This is the right-hand column of a portal that carries up to 32 hot wires across a foam block. Heights are from its foot, depths from its front face.

- A live bar for the wires' ends, and from 1,614 mm up a dead one for parked wires, stand on insulators with M5 studs, on the inner face, 70 mm deep, at heights 299, 640, 960, 1,280, 1,595, 1,632, 1,880 and 2,125 mm.
- Each wire pulls inward with 11 N.
- A header meets the inner face; its top is at 2,247 mm.
- A mounting pad is welded to the outer face over the lowest 380 mm.
- A ball screw 162.5 mm deep, 13 mm outward of the inner face, is held by shelves welded to the rear face; its thrust reaches 4,800 N.
- Room: 115 mm wide, 110 mm deep.
- The wires' tension must not change as others are added.
- 40 a year.

Stiffness counts more than strength here, since an inward bow would slacken the wires. A rectangular tube gives it in both directions: 101.6 mm across, 88.9 mm deep, 5 mm wall, sawn from S235 to 2,247 mm.

All 32 wires pull with 352 N. Put at mid-height between free ends, that bends the column by 352 x 2,247³ / (48 x 210,000 x 2.7e6) = 0.15 mm, which a wire's spring doesn't notice. The screw's thrust acts 118 mm behind the tube's centre and 38 mm inward of it. Bending both ways and direct stress together come to about 18 MPa.

The wall is 5 mm so that an M5 thread in it is as long as it is wide. Eight such threads, drilled and tapped in a jig, take the insulators. They are on the inner face only, which makes the column right-handed.

CAD program (CadQuery, mm):

```python
"""Right column, about its middle: x runs outward, y to the rear, z up. Heights among the constants count from 10 mm below its foot."""

import cadquery as cq

WALL_DEPTH = 8  # a hole through one wall of a tube; a tapped wall is as thick as its thread is wide
COLUMN_W = 101.6
COLUMN_D = 88.9
COLUMN_Z0 = 10
COLUMN_Z1 = 2257
COLUMN_Z = (COLUMN_Z0 + COLUMN_Z1) / 2
BAR_Y = 70
HOLDER_T = 14
LOWEST_Z = 320
BAR_ENDS, BAR_HOLES = (LOWEST_Z - HOLDER_T / 2 - 4.25, 2135), (650, 970, 1290, 1605, 1642, 1890)


def tube(dx, dy, dz, wall):
    """A length of upright rectangular tube about the origin."""
    bore = cq.Workplane("XY").box(dx - 2 * wall, dy - 2 * wall, dz).edges("|Z").fillet(wall / 2)
    return cq.Workplane("XY").box(dx, dy, dz).edges("|Z").fillet(1.5 * wall).cut(bore)


holes = (
    cq.Workplane("YZ", origin=(-COLUMN_W / 2, 0, 0))
    .pushPoints([(BAR_Y - COLUMN_D / 2, z - COLUMN_Z) for z in BAR_ENDS + BAR_HOLES])
    .circle(5 / 2)
    .extrude(WALL_DEPTH)
)

column = tube(COLUMN_W, COLUMN_D, COLUMN_Z1 - COLUMN_Z0, 5).cut(holes)

result = column
```
